Last intermediate gear of a micro servo, just before the output. Datum: its lower resting face, z = 0; millimetres.

- Runs free on a fixed steel pin, 0.7 diameter. A boss above it begins at z = 4.45.
- Rests at z = 0 on the end of another gear's 10-tooth pinion, tip radius 0.96, which turns on the same pin.
- Driven at 34:9 by a 9-tooth pinion: module 0.18, 20°, shift 0.55, tip radius 1.06, teeth from z = -0.2 to 1.35.
- Drives the output wheel at 3.5:1. That wheel has 28 teeth, module 0.22, 25°, shift -0.3, tip radius 3.27, and its face runs from z = 1.35 to 4.25.
- Both of these turn about one axis, 4 away from the pin.
- A wheel below has its upper face at z = -0.2. Side walls leave a radius of 3.54.
- At stall the output mesh carries 8.8 N, in either direction, and there is no clutch.
- Mass counts: the whole servo may weigh 2.5 g.
- Yearly need: 200,000.

The 8.8 N at the output mesh governs this gear. With 8 teeth at module 0.22 over the full 2.9 mm face, and a form factor of about 0.4, the roots see 34 MPa. Moist PA6 yields at about 45 MPa, so nylon is enough, and it weighs a seventh of brass.

Eight teeth are few. The 25° flanks and an outward shift of 0.4 module avoid undercut and thicken the roots. The root radius of 0.69 mm leaves 0.33 mm of wall round the 0.72 mm bore.

The 34-tooth wheel is 1.15 mm thick, which keeps it 0.2 mm below the output wheel. The pinion rises to z = 4.35 and leaves 0.1 mm of end play under the boss.

Wheel, pinion and bore are moulded in one piece on a through pin, so both sets of teeth share one axis. Three gates in shallow dimples of the web fill the wheel evenly.

CAD program (CadQuery, mm):

```python
"""Third gear: a wheel with a long pinion on top. Its origin is the middle of its lower resting face"""

from math import acos, cos, degrees, pi, radians, sin, tan
import cadquery as cq

FINE_LEAD_IN = 0.15
LEAD_ANGLE = 30
CENTRES = 4
PIN_D = 0.7
RUN = 0.02
END_PLAY = 0.1
CLEAR = 0.2
# Teeth: module, count, pressure angle, shift, tip
THIRD_PINION, THIRD_WHEEL = (0.18, 9, 20, 0.55, 1.06), (0.18, 34, 20, 0.1, 3.3)
LAST_PINION, LAST_WHEEL = (0.22, 8, 25, 0.4, 1.15), (0.22, 28, 25, -0.3, 3.27)
TIP_CLEAR = 0.04
FINE_FACE = 0.6
THIRD_FACE = 1.15
OUTPUT_FACE = 2.9
FIRST_Z = 10.25
SECOND_Z = FIRST_Z + FINE_FACE + CLEAR
THIRD_Z = SECOND_Z + FINE_FACE + CLEAR
OUTPUT_Z = THIRD_Z + THIRD_FACE + CLEAR
THRUST_Z = OUTPUT_Z + OUTPUT_FACE + CLEAR  # the underside of the boss above; the heights named _Z count from the servo's base
WHEEL_GATES, WHEEL_GATE_R, WHEEL_GATE_D, WHEEL_DIMPLE_D, WHEEL_DIMPLE_DEPTH = 3, 2.3, 0.4, 0.9, 0.1


def polar(r, angle):
    return r * cos(radians(angle)), r * sin(radians(angle))


def involute_teeth(gear, mate, turn=0):
    """A spur gear's outline, with a tooth at turn degrees from +x and round roots that clear the tips of its mate."""
    module, count, pressure_angle, shift, tip = gear
    *_, mate_tip = mate
    pitch = module * count / 2
    base = pitch * cos(radians(pressure_angle))
    root = CENTRES - mate_tip - TIP_CLEAR
    fillet_top = root + 0.35 * module
    start = max(base, fillet_top)

    def half_tooth(r):
        def involute(radius):
            return tan(acos(base / radius)) - acos(base / radius)

        return degrees((pi / 2 + 2 * shift * tan(radians(pressure_angle))) / count + involute(pitch) - involute(r))

    radii = [start + (tip - start) * f for f in (0, 0.15, 0.4, 0.7, 1)]
    step, foot = 360 / count, half_tooth(start)
    teeth = cq.Workplane("XY").moveTo(*polar(fillet_top, turn - foot))
    for k in range(count):
        middle = turn + k * step
        rising = [polar(r, middle - half_tooth(r)) for r in radii]
        falling = [polar(r, middle + half_tooth(r)) for r in reversed(radii)]
        if fillet_top < base:
            teeth = teeth.lineTo(*rising[0])
        teeth = (
            teeth.spline(rising[1:], includeCurrent=True)
            .threePointArc(polar(tip, middle), falling[0])
            .spline(falling[1:], includeCurrent=True)
        )
        if fillet_top < base:
            teeth = teeth.lineTo(*polar(fillet_top, middle + foot))
        teeth = teeth.threePointArc(polar(root, middle + step / 2), polar(fillet_top, middle + step - foot))
    return teeth.close()


def bore(d, height, depth):
    """A hole of d along +z from the origin, with a chamfered mouth."""
    mouth = d / 2 + depth * tan(radians(LEAD_ANGLE))
    return (
        cq.Workplane("XZ")
        .polyline([(0, 0), (mouth, 0), (d / 2, depth), (d / 2, height), (0, height)])
        .close()
        .revolve(360, (0, 0), (0, 1))
    )


def wheel_and_pinion(wheel, face, pinion, height, shaft):
    """A wheel with a pinion on top, which runs free on its shaft. The bore is moulded, and the gates lie in dimples of the web."""
    gates = cq.Workplane("XY").polarArray(WHEEL_GATE_R, 0, 360, WHEEL_GATES)
    dimple = cq.Solid.makeCone(WHEEL_DIMPLE_D / 2, WHEEL_DIMPLE_D / 2 - WHEEL_DIMPLE_DEPTH, WHEEL_DIMPLE_DEPTH)
    dimples = gates.eachpoint(lambda loc: dimple.moved(loc))
    stubs = gates.circle(WHEEL_GATE_D / 2).extrude(WHEEL_DIMPLE_DEPTH)
    return (
        wheel.extrude(face)
        .union(pinion.extrude(height - face).translate((0, 0, face)))
        .cut(bore(shaft + RUN, height, FINE_LEAD_IN))
        .cut(dimples)
        .union(stubs)
    )


wheel = involute_teeth(THIRD_WHEEL, THIRD_PINION)
pinion = involute_teeth(LAST_PINION, LAST_WHEEL, turn=180 / LAST_PINION[1])

result = wheel_and_pinion(wheel, THIRD_FACE, pinion, THRUST_Z - END_PLAY - THIRD_Z, PIN_D)
```
